- Turns the belt at the peak of a toy robot's track. Two are used per track, one on each end of a 3 mm steel axle.
- Belt: inner face at radius 14. Its lugs hang 2.6 inward, between 7 and 10.1 from the track's middle plane, and must pass freely.
- Axle: ends 17 from that plane, with the last 5 mm knurled to 3.15 over the crests.
- The ABS frame's face is at 5.8.
- Room: beyond 16 from the plane, a fixed bracket passes 14.8 from the axis.
- Load: up to 14 N on each idler, at about 140 rpm.
- The outer face is in plain view, and hair should find no way to the axle's end.
- Yearly need: 400,000.

A closed face answers both the view and the hair, so this is a cup with its open side toward the frame. The face is slightly domed, rising 1.6 to 19.6 from the middle plane, and covers the axle's end.

The tread begins at 10.5, clear of the lugs, and runs to 18 at a radius of 14. That leaves 0.8 to the bracket. The rim is 1.8 thick.

A 6.4 hub reaches back to 6.1 and runs against the frame with 0.3 of play. Acetal suits that rubbing without oil. Most of the bore only guides the axle; the last 5 mm are 2.95 across and grip the knurl, so wheel and axle turn together and the wear falls on the frame's long plain bores. The piece comes from a two-plate mould, gated at the rim.

The model, in CadQuery:

```python
"""Top idler."""

import math
import cadquery as cq

WALL = 1.8
FINE_DRAFT = 0.6                        # ribs, bores and treads
LEAD_IN = 0.4
TOP_R = 14
END_PLAY = 0.3
FRAME_HALF = 5.8
HUB_FROM = FRAME_HALF + END_PLAY
TREAD_FROM = 10.5
AXLE_L = 34
AXLE_KNURL = 5
AXLE_GRIP = 2.95
AXLE_CREST = 3.15                       # over the crests of the axle's knurl
HUB_D = 6.4
TOP_TO, TOP_CROWN = 18, 1.6


def lean(height):
    return abs(height) * math.tan(math.radians(FINE_DRAFT))


def turned(profile):
    """A body of revolution about an upright axis from (radius, z) corners."""
    return cq.Workplane("XZ").polyline(profile).close().revolve(360, (0, 0), (0, 1))


def tread(radius, z):
    """The radius of a tread at z, less its draft."""
    return radius - lean(z - TREAD_FROM)


def idler_hub(to, d=HUB_D):
    """A hub whose end runs against the frame."""
    return turned([(0, HUB_FROM), (d / 2 - lean(to - HUB_FROM), HUB_FROM), (d / 2, to), (0, to)])


def axle_bore():
    """A drafted guide, then a straight seat for the axle's knurl."""
    end, seat, guide = AXLE_L / 2, AXLE_L / 2 - AXLE_KNURL, AXLE_CREST / 2 + 0.02
    mouth = guide + lean(seat - HUB_FROM)
    return turned([
        (0, HUB_FROM),
        (mouth + LEAD_IN, HUB_FROM),
        (mouth, HUB_FROM + LEAD_IN),
        (guide, seat - LEAD_IN),
        (AXLE_GRIP / 2, seat),
        (AXLE_GRIP / 2, end),
        (0, end),
    ])


def make_top_idler():
    under, inner = TOP_TO - WALL + 0.3, TOP_R - WALL
    edge = (tread(TOP_R, TOP_TO), TOP_TO - 0.8)
    shoulder = (edge[0] - 0.8, TOP_TO)
    shoulder_mid = (shoulder[0] + 0.8 * math.sqrt(0.5), edge[1] + 0.8 * math.sqrt(0.5))

    # the crown is a sphere centred on the axis
    top = TOP_TO + TOP_CROWN
    crown_r = (shoulder[0] ** 2 + TOP_CROWN ** 2) / (2 * TOP_CROWN)
    half = shoulder[0] / 2
    crown_mid = (half, top - crown_r + math.sqrt(crown_r ** 2 - half ** 2))

    wheel = (
        cq.Workplane("XZ")
        .moveTo(0, under + 0.8)
        .lineTo(HUB_D / 2, under + 0.8)
        .lineTo(tread(inner, under), under)
        .lineTo(inner, TREAD_FROM)
        .lineTo(TOP_R, TREAD_FROM)
        .lineTo(*edge)
        .threePointArc(shoulder_mid, shoulder)
        .threePointArc(crown_mid, (0, top))
        .close()
        .revolve(360, (0, 0), (0, 1))
    )
    return wheel.union(idler_hub(under + 1)).cut(axle_bore())


result = make_top_idler()
```
